- Connects a tyre to the output flange of a wheel gearmotor on an indoor mobile robot.
- Datum: the face of the output flange; distances run outward along the axle.
- Output flange: 40 mm in diameter, with eight M5 threads on a 31.5 mm circle. The gearbox case ends 6 mm behind the datum.
- Tyre: polyurethane on a steel band with a 120 mm bore, 46 mm wide, lying from 2 to 48 mm. It is bonded on.
- Screws must go in from the outer side with the tyre in place.
- Loads: 60 Nm peak torque; 1600 N on the tyre with half the laden robot on one wheel.
- Room: nothing may stand more than 15 mm beyond the tyre's outer face.
- 400 a year.

The tyre's middle lies 25 mm outside the flange face, so 1600 N also bends the joint with 40 Nm. The hub is a cup turned from 6061-T6: a 10 mm web bolted to the flange, and a rim that reaches out under the whole tyre. The open side lets the eight M5 screws in.

A recess 40 mm wide and 3 mm deep centres the hub on the flange, so the screws only clamp. At peak torque each has to hold 60/(8 × 0.01575) = 476 N by friction.

The rim is 119.8 mm across, which leaves 0.1 mm all round for the bond, and nearly 8 mm thick. A 124 mm shoulder at its inner end sets the tyre's place. The rim starts 3 mm behind the flange face and so stays 3 mm clear of the gearbox.

The part in CadQuery (millimetres):

```python
"""Wheel hub. z runs outward along the axle; the face of the output flange, the brief's datum, lies at z = 33."""

import cadquery as cq

CLEAR = {5: 5.5}  # ISO 273 medium
LEAD_IN = 0.5
WHEEL = dict(hub=120, wide=46, y=290, web=10, pcd=31.5, face=265, bond=0.2)
SWING = dict(y=232)
GEARBOX = dict(output=40)

HUB_FACE = WHEEL["face"] - SWING["y"]
TYRE_Z = WHEEL["y"] - WHEEL["wide"] / 2 - SWING["y"]

start = HUB_FACE - 3
web_end = HUB_FACE + WHEEL["web"]
end = TYRE_Z + WHEEL["wide"]

# radii of the turned lands
shoulder = (WHEEL["hub"] + 4) / 2
seat = (WHEEL["hub"] - WHEEL["bond"]) / 2
spigot = GEARBOX["output"] / 2
bore = 20 / 2
recess = (WHEEL["hub"] - 16) / 2

# half section, with a lead-in on every edge that stands out
outside = [
    (shoulder - LEAD_IN, start),
    (shoulder, start + LEAD_IN),
    (shoulder, TYRE_Z - LEAD_IN),
    (shoulder - LEAD_IN, TYRE_Z),
    (seat, TYRE_Z),
    (seat, end - LEAD_IN),
    (seat - LEAD_IN, end),
]
inside = [
    (spigot + LEAD_IN, start),
    (spigot, start + LEAD_IN),
    (spigot, HUB_FACE),
    (bore + LEAD_IN, HUB_FACE),
    (bore, HUB_FACE + LEAD_IN),
    (bore, web_end - LEAD_IN),
    (bore + LEAD_IN, web_end),
    (recess, web_end),
    (recess, end - LEAD_IN),
    (recess + LEAD_IN, end),
]

hub = (
    cq.Workplane("XZ")
    .polyline(outside + inside[::-1])
    .close()
    .revolve(360, (0, 0, 0), (0, 1, 0))
)

# screw holes through the web
hub_holes = (
    cq.Workplane("XY", origin=(0, 0, HUB_FACE))
    .polarArray(WHEEL["pcd"] / 2, 0, 360, 8)
    .circle(CLEAR[5] / 2)
    .extrude(WHEEL["web"])
)

result = hub.cut(hub_holes)
```
